Two level rails are the backbone under a spraying drone: the body stands on them, the tank hangs from them and the legs carry them. Measured along a rail from its middle, cast leg joints with 24.2 mm bores take it from 140 mm to a stop at 163 mm at each end, each with an M4 screw at 157 mm that comes from below, 15° off the vertical, into a plug inside the rail. Body brackets are bolted on at ±134 mm through level 8 mm spacers, and at ±84 mm upright tank hangers enter from below with a 10 mm shank, whose cone must seat under the rail's top while an 8 mm end passes through. A 4 g landing, evenly shared, loads each hanger with 237 N and each bracket with 130 N and bends the rail by up to 51 N m; it lives in spray, and 600 are needed a year.

Every neighbour wants a straight round member of 24 mm, so the rail is stock tube in 6061-T6, sawn to 326 mm and drilled in a jig. What remains to choose is the wall and how the holes weaken it.

The worst place is at the hangers, where the holes sit in the top and bottom, just where bending works hardest. I open only the lower wall to 10.1 mm for the full shank and keep the upper hole at 8.1 mm. The hanger's cone then has metal to seat against, and the top loses less. With a 1.2 mm wall, 51 N m gives about 205 MPa there, against a yield of some 240 MPa. That is enough for a rare hard landing, but leaves little room for a thinner tube.

The bracket holes, 8.1 mm, run level through both walls near the rail's neutral line, where they cost little. The end screws need only one 4.5 mm hole each, in the lower wall, because their thread is in the plug.

CAD program (CadQuery, mm):

```python
"""Rail."""

import math
import cadquery as cq

CLEAR = {3: 3.4, 4: 4.5, 5: 5.5}
RAIL_D = 24
RAIL_WALL = 1.2
RAIL_SLEEVE_D = 8
KNEE_Y = 181
SPLAY = 15
END_PLUG_L = 12
ELBOW_STOP = 18
ELBOW_RAIL_SCREW = ELBOW_STOP + END_PLUG_L / 2
MOUNT_Y = 134
HANGER_Y = 84
HANGER_D = 10

RAIL_HALF = KNEE_Y - ELBOW_STOP
SIDE_DOWN = (math.sin(math.radians(SPLAY)), 0, -math.cos(math.radians(SPLAY)))

tube = (
    cq.Workplane("XZ")
    .circle(RAIL_D / 2)
    .circle(RAIL_D / 2 - RAIL_WALL)
    .extrude(RAIL_HALF, both=True)
)

hanger_bolts = (
    cq.Workplane("XY")
    .pushPoints([(0, HANGER_Y), (0, -HANGER_Y)])
    .circle((RAIL_SLEEVE_D + 0.1) / 2)
    .extrude(RAIL_D)
)
mount_bolts = (
    cq.Workplane("YZ")
    .pushPoints([(MOUNT_Y, 0), (-MOUNT_Y, 0)])
    .circle((RAIL_SLEEVE_D + 0.1) / 2)
    .extrude(RAIL_D, both=True)
)
# the hangers pass the lower wall at their full size
hangers = (
    cq.Workplane("XY")
    .pushPoints([(0, HANGER_Y), (0, -HANGER_Y)])
    .circle((HANGER_D + 0.1) / 2)
    .extrude(-RAIL_D)
)
screw_y = KNEE_Y - ELBOW_RAIL_SCREW
elbow_screws = (
    cq.Workplane(cq.Plane(origin=(0, 0, 0), xDir=(0, 1, 0), normal=SIDE_DOWN))
    .pushPoints([(screw_y, 0), (-screw_y, 0)])
    .circle(CLEAR[4] / 2)
    .extrude(RAIL_D)
)

result = tube.cut(hanger_bolts).cut(mount_bolts).cut(hangers).cut(elbow_screws)
```
